Behind the motor of a robot joint, this part holds the rear 25 x 37 x 7 mm shaft bearing and serves as the mounting deck for brake and electronics. Take z = 0 at the housing's seat face, positive away from the motor: the housing offers an 83 mm bore below that face, a 101.5 mm recess above it, and M3 threads on a 92 mm circle at 60°, 180° and 300°; the bearing lies at z = -4.2 to 2.8 with a 1.7 mm wave washer of 40 N behind it, and the motor's coils end at z = -3.5, outside a 65 mm circle. The deck carries M3 posts on 92 mm at 0°, 135° and 225°, a brake unit with an M8 stud on 62 mm at 90° (65 N sideways), a guard with M3 screws on 80.2 mm at 30° and 210°, a sensor with two M2.5 screws 26.9 mm out and 12 mm apart at 270°, and motor leads through an 8 mm hole on 73 mm at 325°; 12,000 a year.

The bearing must run true to the motor, so the bearing seat and the pilot that enters the housing are turned on one piece of 6061-T6 bar. The holes follow on the mill.

The pilot is 82.96 mm and only 2 mm deep, which centres the plate and still leaves 1.5 mm to the coils. The flange is 100 mm across and 6 mm thick, enough thread for the M3 posts. At the brake unit the pilot brings it to 8 mm, so the M8 stud holds over its full length against 65 N.

A 44 mm hub reaches inside the coils to carry the bearing over its whole width. Its bore is 37.015 mm, a sliding fit, so the washer can push the bearing forward and the shaft can grow with heat. A lip 1.5 mm thick with a 32 mm opening backs the washer. The three plate screws stand between the three posts on the same circle.

The two guard screws' holes are blind, drilled 6 mm deep from the deck and tapped 4.5 mm; the screws reach in 4 mm. Threads right through would break out of the pilot's side by 0.12 mm, which can leave a burr on the face that centres the plate. These end 1.5 mm above the pilot.

The part in build123d (millimetres):

```python
"""Large rear plate. The housing's seat face, the brief's z = 0, lies at z = 76 here; z points away from the motor in both."""

import math
from types import SimpleNamespace
from build123d import *

UPPER_ARM_OFFSET = 138  # beside axis 1
WRIST_LINK = 99.7  # axis 4 to axis 6
RATIO = 101  # 202 teeth on the output, 200 on the fixed flexspline
GEAR_EFFICIENCY = 0.65
GAP = 0.5  # between a housing's mouth and the rim that it turns against
SLIP = 0.04  # off a pilot's diameter
FREE_SEAT = 0.015
CLIP_ROOM = 2
LEAD_IN = 0.5
PITCH = {2.5: 0.45, 3: 0.5, 4: 0.7, 5: 0.8, 6: 1, 8: 1.25}
CLEARANCE = {2.5: 2.9, 3: 3.4, 4: 4.5, 5: 5.5, 6: 6.6, 8: 8.5}
LARGE_RIM = SimpleNamespace(bore=104, width=13, seat=113.6, band=116.6, hole=6.8, screw=5, length=14, count=8, dowel=4, dowel_length=10)
SMALL_RIM = SimpleNamespace(bore=66, width=7.5, seat=73.2, band=75.6, hole=3.9, screw=3, length=10, count=6, dowel=3, dowel_length=8)
LARGE = SimpleNamespace(
    name="Large", rim=LARGE_RIM, barrel=118, branch=115, centre=64, blend=6, cap_rim=33,
    cap_top=71, cap_taper=2.5, cap_crown=3.5, cap_corner=20, cap_tilt=2,  # heights of the cap are over the branch's axis
    room=109, waist=113, pocket_floor=19, notch=(50, 24, 57),  # cast hollows, the barrel inside the branch; the cable notch: from x, width, from z
    cells=(92, 108), web=(50, 53),  # cored out round the stator, from both sides of a web: diameters, heights
    gear=25, spline=85, spline_width=10, teeth=63.5, hat=2.5, collar=5, skirt=92, track=100, gap_seal=111, tight=0.04,  # strain wave gear and gap seal
    cross=110, cross_bore=68, cross_track=91, cross_width=20.5, cross_at=9, cross_pilot=1.5,  # crossed roller bearing
    screw=4, gear_circle=102, gear_count=12, gear_length=35, output_circle=77, output_length=25, output_seat=-9,
    seat=37, back=76, plate=6, plate_d=100, hub=44,  # faces of the stator ring, and the bearing plates on them
    stator=85, stack=23, winding=5.5, stack_at=44, air_gap=63, rotor=51, shoulder=83,  # frameless motor
    ball="6805", ball_bore=25, ball_d=37, ball_width=7, ball_ring=28.8, washer=(32, 0.4, 1.7, 3.1),  # wave washer: bore, sheet, working height, free height
    seal=32, nose_seal=32, seal_width=4, shaft_bore=20.5, tube=19, tube_bore=16, guide_bore=13.5, nose_press=0.06, tail_press=0.06,  # press: interference at an end of the cable tube
    encoder=41, star=68, scallop=30, star_hub=31, waves=1, pin_circle=62, lead_circle=73, lead_hole=8,  # waves: height of the tolerance ring's
    circlip=SimpleNamespace(thick=1.2, groove=22.9, back=3, lug=4.4, gap=4.2, eye=2),  # DIN 471
    ball_clip=SimpleNamespace(thick=1.2, groove=23.9, back=3, lug=4.4, gap=4.2, eye=2), ball_shield=34,  # DIN 471 at the front bearing, and the bearing's recessed shield, over which its lugs turn
    post_circle=92, posts=(0, 135, 225), plate_screws=(60, 180, 300), board=100, board_hole=18,
    solenoid=16, stud=8, stud_length=7, pin=5,  # brake unit
    shaft_socket=(31, 180),  # radius and angle on the board
    leads=dict(branch=(46, 22, -10, 24.5, 16), motor=(49, 328, 0, 35, 12), brake=(52, 90, 90, 9, 0), encoder=(52, 270, 270, 9, 0)),
    motor_pegs=[(10.05, -4.2), (10.05, 4.2)], motor_plug_height=5.5, phase_wire=2, motor_rpm=3200, peak_amps=20,  # Mini-Fit socket
    torque=2.4, gear_rated=87, gear_average=140, peak=150, slip=2)  # N m: motor all day, gear at 2000 rpm, gear all day, joint's limit, slip of the brake star
SMALL = SimpleNamespace(
    name="Small", rim=SMALL_RIM, barrel=76, branch=74, centre=45, blend=6, cap_rim=26,
    cap_top=62.5, cap_taper=1.5, cap_crown=2, cap_corner=7, cap_tilt=-1,
    room=67, waist=71, pocket_floor=11, notch=(31, 14, 43), cells=(56, 66), web=(36, 39),
    gear=14, spline=50, spline_width=6, teeth=35.6, hat=2, collar=4, skirt=56, track=62, gap_seal=71, tight=0.03,
    cross=70, cross_bore=38, cross_track=54, cross_width=15, cross_at=7, cross_pilot=1,
    screw=3, gear_circle=64, gear_count=8, gear_length=25, output_circle=44, output_length=16, output_seat=-4.5,
    seat=27, back=53, plate=5, plate_d=63, hub=29,
    stator=50, stack=14, winding=4, stack_at=32, air_gap=35, rotor=26, shoulder=48.8,
    ball="6802", ball_bore=15, ball_d=24, ball_width=5, ball_ring=17.9, washer=(20.5, 0.25, 1.3, 2.3),
    seal=21, nose_seal=20, seal_width=3, shaft_bore=11, tube=10, tube_bore=8, guide_bore=6.3, nose_press=0.05, tail_press=0.04,
    encoder=26, star=44, scallop=18, star_hub=20, waves=0.75, pin_circle=39, lead_circle=42, lead_hole=6,
    circlip=SimpleNamespace(thick=1, groove=13.4, back=2.1, lug=3.5, gap=3.3, eye=1.7),
    ball_clip=SimpleNamespace(thick=1, groove=14.3, back=2.2, lug=3.6, gap=3.3, eye=1.7), ball_shield=22,
    post_circle=56, posts=(60, 180, 300), plate_screws=(0, 120, 240), board=65, board_hole=10,
    solenoid=11, stud=5, stud_length=6, pin=4,
    shaft_socket=(26, 150),
    leads=dict(branch=(29, 12, -22, 24.5, 20), motor=(30.5, 334, 0, 21.5, 8), brake=(31.5, 100, 100, 7.5, 5), encoder=(31.5, 270, 270, 7.5, 7)),
    motor_pegs=[(4.32, 0)], motor_plug_height=2.5, phase_wire=1.4, motor_rpm=3800, peak_amps=5,  # Micro-Fit socket
    torque=0.42, gear_rated=7.8, gear_average=11, peak=28, slip=0.3)
LARGE.reach = UPPER_ARM_OFFSET - LARGE.centre - GAP  # barrel axis to the branch's rim
SMALL.reach = WRIST_LINK - SMALL.centre - GAP
PILOT, BALL_LIP = 2, 1.5  # rear plate in the stator ring, and behind its wave washer
GEAR_ROOM = 1.5  # in front of the wave generator
TUBE_BOSS = 2
TUBE_STOP = 1
GUARD_WALL = 1.2
GUARD_PLAY = 1.4
GUARD_EAR = (7, 2)
GUARD_SCREWS = (30, 210)
GUARD_THREAD = 4.5  # blind: right through, it would break out of the pilot's side
POST = 3
BOARD_POST = 30
CAP_POST = 8
BOARD = 1.6
SLIP_SQUEEZE = 0.04
BRAKE_ANGLE, READER_ANGLE, LEAD_ANGLE = 90, 270, 325
READER, READER_GAP, READER_SCREW, READER_SPAN = (10, 18, 8), 0.4, 2.5, 12
for size in (LARGE, SMALL):
    size.spline_at = size.cross_at - size.cross_pilot - size.spline_width
    size.hat_at = size.cross_at + size.cross_width
    size.deck = size.back + size.plate  # outer face of the rear plate
    size.plate_room = size.plate_d + 1.5
    size.front_ball = size.seat - size.ball_width
    size.seal_at = size.front_ball - CLIP_ROOM - size.seal_width  # the shaft seal, flush with the front plate's nose
    size.rear_ball = size.deck - BALL_LIP - size.washer[2] - size.ball_width
    size.board_at = size.deck + BOARD_POST
    size.cap_seat = size.board_at + BOARD + CAP_POST
    size.reader_at = size.encoder / 2 - 3.5  # output readers
    size.hub_seat = size.ball_bore - 1  # nose seal, wave generator and tolerance ring on the rotor shaft
    size.nose_floor = size.spline_at - GEAR_ROOM - size.seal_width  # of the nose seal's seat in the output flange
    size.star_bore = size.hub_seat + 2 * (size.waves - SLIP_SQUEEZE)
    size.output_screws = 2 * size.rim.count
    size.tube_at = -GAP - size.rim.width - TUBE_BOSS + TUBE_STOP  # the cable tube's front end
    size.gap_seal_width = size.collar - 1
    size.guard = size.star + 2 * (GUARD_PLAY + GUARD_WALL)  # at its foot
    size.guard_circle = size.guard + GUARD_EAR[0]
    size.rated = min(size.torque * RATIO * GEAR_EFFICIENCY, size.gear_average)  # what the joint holds all day


def polar(radius, angle, z=0):
    return (radius * math.cos(math.radians(angle)), radius * math.sin(math.radians(angle)), z)


def circle_of(diameter, angles, z=0):
    return [polar(diameter / 2, angle, z) for angle in angles]


def section(*corners):
    """Half section of a round piece, from corners (diameter, z); a third number chamfers that corner, a fourth rounds it."""
    with BuildSketch(Plane.XZ) as half:
        Polygon(*[(corner[0] / 2, corner[1]) for corner in corners], align=None)
        for diameter, z, *edge in corners:
            if edge:
                vertex = half.vertices().sort_by_distance((diameter / 2, z, 0))[0]
                fillet(vertex, edge[1]) if len(edge) > 1 else chamfer(vertex, edge[0])
    return half.sketch


def tapped_hole(thread, depth):
    """A blind thread from z = 0 down, with three pitches of drilled hole and the drill's point under it."""
    core, floor = thread - PITCH[thread], -depth - 3 * PITCH[thread]
    with BuildPart() as hole:
        revolve(section((0, 1), (thread, 1), (thread, -depth), (core, -depth), (core, floor), (0, floor - 0.3 * core)), Axis.Z)
    return hole.part


def rear_plate_section(size):
    pilot = size.shoulder - SLIP
    return section((size.ball_d + FREE_SEAT, size.rear_ball, 0.3), (size.hub, size.rear_ball), (size.hub, size.back - PILOT), (pilot, size.back - PILOT, 0.3), (pilot, size.back), (size.plate_d, size.back),
                   (size.plate_d, size.deck, LEAD_IN), (size.seal, size.deck, 0.3), (size.seal, size.deck - BALL_LIP), (size.ball_d + FREE_SEAT, size.deck - BALL_LIP))


def reader_place(size):
    return Rot(0, 0, READER_ANGLE) * Pos(size.encoder / 2 + READER_GAP + READER[0] / 2, 0, size.deck)


def reader_screw_places(size):
    return [reader_place(size) * Pos(1, side * READER_SPAN / 2, 0) for side in (-1, 1)]


size = LARGE

with BuildPart() as plate:
    revolve(rear_plate_section(size), Axis.Z)
    with Locations(*circle_of(size.post_circle, size.plate_screws, size.deck)):
        Hole(CLEARANCE[POST] / 2)
    with Locations(*circle_of(size.post_circle, size.posts, size.deck)):
        Hole(POST / 2)
    with Locations(*circle_of(size.guard_circle, GUARD_SCREWS, size.deck)):
        add(tapped_hole(POST, GUARD_THREAD), mode=Mode.SUBTRACT)
    with Locations(polar(size.pin_circle / 2, BRAKE_ANGLE, size.deck)):
        Hole(size.stud / 2)
    with Locations(*reader_screw_places(size)):
        Hole(READER_SCREW / 2)
    with Locations(polar(size.lead_circle / 2, LEAD_ANGLE, size.deck)):
        Hole(size.lead_hole / 2)

result = plate.part
```
